- Closes the output end of a small planetary reducer, carries its shaft bearings and bolts it to the host's plate.
- Datum: the joint face with the 45 mm ring gear; heights count towards the output.
- Host plate: rests at 8.5 mm; 26 mm pilot hole, four M4 screws on a 35 mm circle at 45°.
- Bearings: 10 × 22 × 6 with its outer face at 10.5 mm; 10 × 19 × 5 from -1.3 to 3.7 mm.
- Ring gear: 34.1 mm H8 recess, 1.7 mm deep; four M3 × 30 screws on a 39 mm circle at 0°, whose threads lie from -21.6 to -27.6 mm; a 3 mm dowel on that circle at 22.5°.
- A 30 mm carrier turns below -1.9 mm.
- Loads: 9.8 N m; 78 N across the shaft at 18.5 mm; 34 N along it.
- Dry dust outside, grease and about 10 W of heat inside.
- 4,000 a year.

Two bearings on one axis decide how this cap is made. It is turned from 6061-T6 bar, with the spigot and both bearing seats cut in one chucking. Aluminium also leads heat into the host's plate. A casting would need a tool and still need these cuts.

The seats are 21.99 and 18.99 mm, a light press. A 0.8 mm shoulder between them takes thrust both ways. The 26 mm boss leaves 2 mm of wall round the larger seat and serves as the pilot.

The spigot is 34.06 mm by 1.5 mm, which stays 0.4 mm off the carrier. Screw pockets 4.8 mm deep put the heads below the mounting face and give the M3 × 30 screws 4.7 mm of thread. The pockets open at the rim. The M4 holes are blind, with 6 mm of thread, so grease cannot leave through them.

CAD program (CadQuery, mm):

```python
"""Front cap. Origin in the joint face."""

import math
import cadquery as cq

BODY_D = 45
FRONT_H = 8.5
RIM_CHAMFER = 0.4
SEAM_CHAMFER = 0.2
LEAD_IN = 0.3  # at the mouths of seats and the end of the spigot
SPIGOT_PLAY = 0.04  # comes off the spigot
RECESS_D = 34.1  # H8 in the ring's front end
SPIGOT_D = RECESS_D - SPIGOT_PLAY
FRONT_SPIGOT_H = 1.5
SCREWS = 4
SCREW_CIRCLE = 39
CAP_HOLE_D = 3.4
POCKET_W, POCKET_H = 6.2, 4.8
POCKET_CIRCLE = 32  # touched by the pockets' inner ends
DOWEL_ANGLE = 22.5  # on the screws' circle; the rear dowel, opposite, is not in this cap
DOWEL_SEAT_D, DOWEL_SEAT_H = 2.98, 5  # reamed
DOWEL_DRILL_D, DOWEL_DRILL_H = 2.8, 6
DRILL_POINT = 140
BOSS_D, BOSS_H = 26, 2
MOUNTS = 4
MOUNT_CIRCLE, MOUNT_ANGLE = 35, 45
MOUNT_D, MOUNT_PITCH = 4, 0.7
MOUNT_THREAD_H, MOUNT_DRILL_H = 6, 7.1
THREAD_CHAMFER = 0.1
OUTER_D, OUTER_W = 22, 6  # 6900-ZZ
INNER_D = 19
SEAT_PRESS = 0.01  # both seats have the ISO 286 fit M6, a light press that takes up part of the bearings' normal (CN) play
SHOULDER_D, SHOULDER_H = 17.5, 0.8  # between the bearings
OUTER_SEAT_D, INNER_SEAT_D = OUTER_D - SEAT_PRESS, INNER_D - SEAT_PRESS


def polar(radius, angle):
    return radius * math.cos(math.radians(angle)), radius * math.sin(math.radians(angle))


def circle_of(diameter, count, first=0):
    return [polar(diameter / 2, first + 360 * k / count) for k in range(count)]


SCREW_PLACES = circle_of(SCREW_CIRCLE, SCREWS)
MOUNT_PLACES = circle_of(MOUNT_CIRCLE, MOUNTS, MOUNT_ANGLE)
FRONT_DOWEL = polar(SCREW_CIRCLE / 2, DOWEL_ANGLE)


def point_length(diameter):
    return diameter / 2 / math.tan(math.radians(DRILL_POINT / 2))


def blind_hole(diameter, depth, drill_d, drill_depth, mouth):
    """What a blind hole takes away below z = 0: the drill with its point, the tap or reamer, and the chamfer."""
    return (
        cq.Workplane("XZ")
        .polyline([
            (0, 0),
            (diameter / 2 + mouth, 0),
            (diameter / 2, -mouth),
            (diameter / 2, -depth),
            (drill_d / 2, -depth),
            (drill_d / 2, -drill_depth),
            (0, -drill_depth - point_length(drill_d)),
        ])
        .close()
        .revolve(360, (0, 0, 0), (0, 1, 0))
    )


top = FRONT_H + BOSS_H
body = (
    cq.Workplane("XY")
    .circle(BODY_D / 2)
    .extrude(FRONT_H)
    .faces(">Z").edges().chamfer(RIM_CHAMFER)
    .faces("<Z").edges().chamfer(SEAM_CHAMFER)
)
boss = cq.Workplane("XY").circle(BOSS_D / 2).extrude(top).faces(">Z").edges().chamfer(RIM_CHAMFER)
spigot = cq.Workplane("XY").circle(SPIGOT_D / 2).extrude(-FRONT_SPIGOT_H)

cap = (
    body.union(boss)
    .union(spigot)
    # seat of the 6900
    .faces(">Z").workplane()
    .cboreHole(SHOULDER_D, OUTER_SEAT_D, OUTER_W)
    .faces(">Z").edges(cq.selectors.RadiusNthSelector(0)).chamfer(LEAD_IN)
    # seat of the 6800
    .faces("<Z").workplane()
    .circle(INNER_SEAT_D / 2)
    .cutBlind(-(FRONT_SPIGOT_H + top - OUTER_W - SHOULDER_H))
    .faces("<Z").edges().chamfer(LEAD_IN)
)

# screw pockets, open at the rim
pockets = (
    cq.Workplane("XY", origin=(0, 0, FRONT_H))
    .polarArray(BODY_D / 2, 0, 360, SCREWS)
    .slot2D(BODY_D - POCKET_CIRCLE, POCKET_W)
    .extrude(-POCKET_H)
)
screw_holes = cq.Workplane("XY").pushPoints(SCREW_PLACES).circle(CAP_HOLE_D / 2).extrude(FRONT_H)
cap = cap.cut(pockets).cut(screw_holes)

mount = blind_hole(MOUNT_D, MOUNT_THREAD_H, MOUNT_D - MOUNT_PITCH, MOUNT_DRILL_H, THREAD_CHAMFER)
for x, y in MOUNT_PLACES:
    cap = cap.cut(mount.translate((x, y, FRONT_H)))

seat = blind_hole(DOWEL_SEAT_D, DOWEL_SEAT_H, DOWEL_DRILL_D, DOWEL_DRILL_H, LEAD_IN)
cap = cap.cut(seat.rotate((0, 0, 0), (1, 0, 0), 180).translate((*FRONT_DOWEL, 0)))

result = cap
```
